We need a rod for the adjustable stand of a photocell that reads a mark on a spinning rotor. One design serves twice: upright on a steel frame, and level as the arm that carries the photocell. That makes 240 a year for 120 machines.

Datum is the face on which the rod seats. Behind it both neighbours have an M8 thread 14 mm deep. In front, a clamp block with a 12 mm bore slides and swivels on the rod until a thumb screw is tight. The block is up to 26 mm long, and we want at least 130 mm of sliding.

The photocell and its holder weigh about 0.1 kg at the end of the arm. The stand sits on a machine that vibrates slightly, and the spot of light should stay still. Fitters must be able to tighten the rod without marking the sliding surface. Oil mist is present.

This is a small turned piece with a thread and a cross hole, so I choose free-cutting bar, ground centreless and blackened.

The rod is 11.94 mm thick, which slides in the 12 mm bore, and 165 long. With the 26 mm block on it, 139 mm of travel remains. As a cantilever its stiffness is 3EI/L³, about 140 N/mm, so the photocell's 1 N bends it by some 7 µm.

The M8 spigot is 12 long and stops 2 short of the bottom of the thread, so the shoulder seats first. A neck 6.2 mm in diameter and 2.5 long lets the thread run out before the shoulder, which can then lie flat.

A 4 mm cross hole, 6 from the shoulder, takes a tommy pin for tightening; no pliers touch the sliding surface. The free end has a 1 mm chamfer so that the clamp slips on easily.

CAD program (CadQuery, mm):

```python
"""Photocell rod. Post and arm of the stand; a tommy pin screws each home"""

import cadquery as cq

STAND_D = 12
STAND_L = 165
STAND_SPIGOT = 12
STAND_RELIEF = 2.5
STAND_NECK = 6.2
STAND_TOMMY = 6
ROD_PLAY = 0.06

r = (STAND_D - ROD_PLAY) / 2
rod = (
    cq.Workplane("XZ")
    .polyline([(0, -STAND_SPIGOT), (3, -STAND_SPIGOT), (4, 1 - STAND_SPIGOT), (4, -STAND_RELIEF), (STAND_NECK / 2, -STAND_RELIEF), (STAND_NECK / 2, 0),
               (r, 0), (r, STAND_L - 1), (r - 1, STAND_L), (0, STAND_L)])
    .close()
    .revolve(360, (0, 0), (0, 1))
)
tommy_hole = cq.Workplane("YZ", origin=(0, 0, STAND_TOMMY)).circle(4 / 2).extrude(STAND_D, both=True)

result = rod.cut(tommy_hole)
```
